Background: at the end of a therapy chair's support arm, this post lets the drive head swing, and holds the sliding link that carries the head.

Datum: the top face of the arm's boss.
- Boss: 54 mm high, 36 mm outside, 28 mm bore. It is slit and clamps the post.
- A hardened pin, 5 x 16 mm, must reach from the post to the boss's outside, in line with the link and on the drive head's side. It sweeps in a notch 6.5 mm deep in the boss's top rim.
- Link: 20 mm square tube, horizontal, axis 18 mm above the datum. It slides on two glued bearing strips, 36 x 16 x 1 mm, above and below. An M8 screw from one side locks it.
- Below the boss, a 35 mm washer and an M6 thumb screw retain the post.
- Bending: 80 N m in the link's direction.
- 200 a year.

I turn this from C45 in one piece, as a journal with a larger head. The journal is 27.9 mm, so it turns freely once the clamp opens. It is 54.2 mm long, 0.2 more than the boss, so the thumb screw tightens the washer on the post and not on the boss.

The stop pin sits 3.5 mm below the head, 12 mm deep, and stands out 4 mm to the boss's outside. Its hole is the weakest section, and 80 N m gives about 48 MPa there.

The head is 40 mm across, just enough for the 36 mm strips at their full width, and 34 mm high. A 20 mm hole is drilled through it first, then broached to 20.5 x 22.3 mm: the link, two strips and 0.3 mm of play. The side walls are almost 10 mm thick, which gives the M8 locking screw its thread. The short head makes a short guide, so the link can bind under load.

The part in OpenSCAD (millimetres):

```openscad
// Swing post.

$fn = 96;

BOSS_D = 36;
BOSS_L = 54;
BOSS_Z = 886;
PIVOT_D = 28;
PIVOT_PLAY = 0.1;
SWING_HEAD_D = 40;
SWING_HEAD_H = 34;
SWING_PIN_Z = -3.5;
STRIP_T = 1;
LINK_W = 20;
LINK_Z = 958;
STOP_PIN = 5;
STOP_PIN_L = 16;
DRILL_POINT = 0.3;  // of the diameter, at 118 degrees

LINK_RISE = LINK_Z - BOSS_Z - BOSS_L;
JOURNAL_L = BOSS_L + 0.2;
LINK_WAY_W = LINK_W + 0.5;
LINK_WAY_H = LINK_W + 2 * STRIP_T + 0.3;  // the link rides on a PTFE-faced strip in floor and roof

edge = 0.8;  // broken edges
eps = 0.01;

// A hole from the origin up along z: d wide to depth, after a drill of diameter core that goes to deep.
module bore(d, depth, core, deep)
    rotate_extrude()
        polygon([
            [0, -eps], [d / 2, -eps], [d / 2, depth],
            [core / 2, depth], [core / 2, deep],
            [0, deep + DRILL_POINT * core]
        ]);

module tapped(d, pitch, depth)
    bore(d, depth, round(10 * (d - pitch + 0.01)) / 10, depth + 2.5 * pitch);

module reamed(d, depth)
    bore(d, depth, round(10 * (d - 0.2)) / 10, depth + 1);

// The outside of the turned piece.
module turned() {
    pivot_r = (PIVOT_D - PIVOT_PLAY) / 2;
    head_r = SWING_HEAD_D / 2;
    rotate_extrude()
        polygon([
            [0, -JOURNAL_L],
            [pivot_r - edge, -JOURNAL_L], [pivot_r, -JOURNAL_L + edge],
            [pivot_r, 0],
            [head_r - edge, 0], [head_r, edge],
            [head_r, SWING_HEAD_H - edge], [head_r - edge, SWING_HEAD_H],
            [0, SWING_HEAD_H]
        ]);
}

difference() {
    turned();

    // thread in the foot
    translate([0, 0, -JOURNAL_L])
        tapped(6, 1, 14);

    // thread into the link way
    translate([0, -SWING_HEAD_D / 2, LINK_RISE])
        rotate([-90, 0, 0])
            tapped(8, 1.25, 13);

    // stop pin
    translate([-PIVOT_D / 2, 0, SWING_PIN_Z])
        rotate([0, 90, 0])
            reamed(STOP_PIN - 0.02, STOP_PIN_L - (BOSS_D - PIVOT_D) / 2);

    // link way
    translate([0, 0, LINK_RISE])
        cube([2 * SWING_HEAD_D, LINK_WAY_W, LINK_WAY_H], center = true);
}
```
